- Gives a removable thruster a firm, watertight seat in the plastic bottom of a small boat. It stays in the hull.
- Datum: the thruster's reference point on the roof's wet face. x runs aft.
- Roof: ASA, 2.5 mm thick, flat inside over a width of at least 85 mm. Its window is 132.6 × 58.6, corners R15.3, centred at x = 19.
- A plug comes up through the window: 126 × 52, corners R12, with a 3 mm O-ring in a groove 2.2 deep, centred 5.5 above the wet face.
- Six M4 screws from below, at x = -66, -8 and 76, y = ±35, reach 5.5 mm past the roof.
- A bulkhead stands at x = -76.
- Thrust 80 N, acting 50 mm below the roof.
- 200 a year; wet below, dry above.

I mill this from ABS, because it bonds to the ASA roof and a machined bore gives the O-ring a true face, which a thin formed sheet can't.

The block is 166 × 84 and 11 mm thick, bonded flat on the roof. A collar reaches 2.5 mm down through the window and ends level with the wet face, so the cut edge of the roof is covered. The bore clears the plug by 0.15 mm all round. That leaves 2.35 mm for the 3 mm cord, a squeeze of 22%, and a 1 mm chamfer below leads the ring in.

The six screws go into brass inserts. Their holes are 9 mm deep from below, which leaves a 2 mm floor, so no screw opens a path for water. The thrust tips the mount with 80 × 50 = 4 N m. Over the 142 mm between the end pairs of screws that is only 28 N.

The model, in build123d:

```python
"""Thruster mount. Bonded on the roof, with its collar in the window. Six screws from below clamp the roof to it, and its bore seals round the plug, whose sizes are named SPREADER.
z = 0 is the roof's dry face, 2.5 above the datum on the wet face; z points up and x aft."""

from build123d import *

BOTTOM_WALL = 2.5
ROOF_HOLES = [(x, side * 35) for x in (-66, -8, 76) for side in (-1, 1)]
SPREADER_Z = (-44, 82)
SPREADER_W = 52
SPREADER_R = 12
SPREADER_PLAY = 0.15
MOUNT_Z, MOUNT_W, MOUNT_R, MOUNT_T, MOUNT_COLLAR, MOUNT_INSERT_DEPTH = (-76, 90), 84, 8, 11, 3, 9
DOWN = (Align.CENTER, Align.CENTER, Align.MAX)


def drill(d, depth):
    """A hole down from each current location."""
    Cylinder(d / 2, depth, align=DOWN, mode=Mode.SUBTRACT)


def spreader_outline(grow):
    with BuildSketch() as outline, Locations((sum(SPREADER_Z) / 2, 0)):
        RectangleRounded(SPREADER_Z[1] - SPREADER_Z[0] + 2 * grow, SPREADER_W + 2 * grow, SPREADER_R + grow)
    return outline.sketch


def mount_outline():
    with BuildSketch() as outline, Locations((sum(MOUNT_Z) / 2, 0)):
        RectangleRounded(MOUNT_Z[1] - MOUNT_Z[0], MOUNT_W, MOUNT_R)
    return outline.sketch


with BuildPart() as mount:
    extrude(mount_outline(), amount=MOUNT_T)
    extrude(spreader_outline(MOUNT_COLLAR), amount=-BOTTOM_WALL)
    extrude(spreader_outline(SPREADER_PLAY), amount=MOUNT_T, both=True, mode=Mode.SUBTRACT)
    chamfer(mount.faces().sort_by(Axis.Z)[0].inner_wires()[0].edges(), 1)
    with Locations(*[Location(hole, (180, 0, 0)) for hole in ROOF_HOLES]):
        drill(5, MOUNT_INSERT_DEPTH)

result = mount.part
```
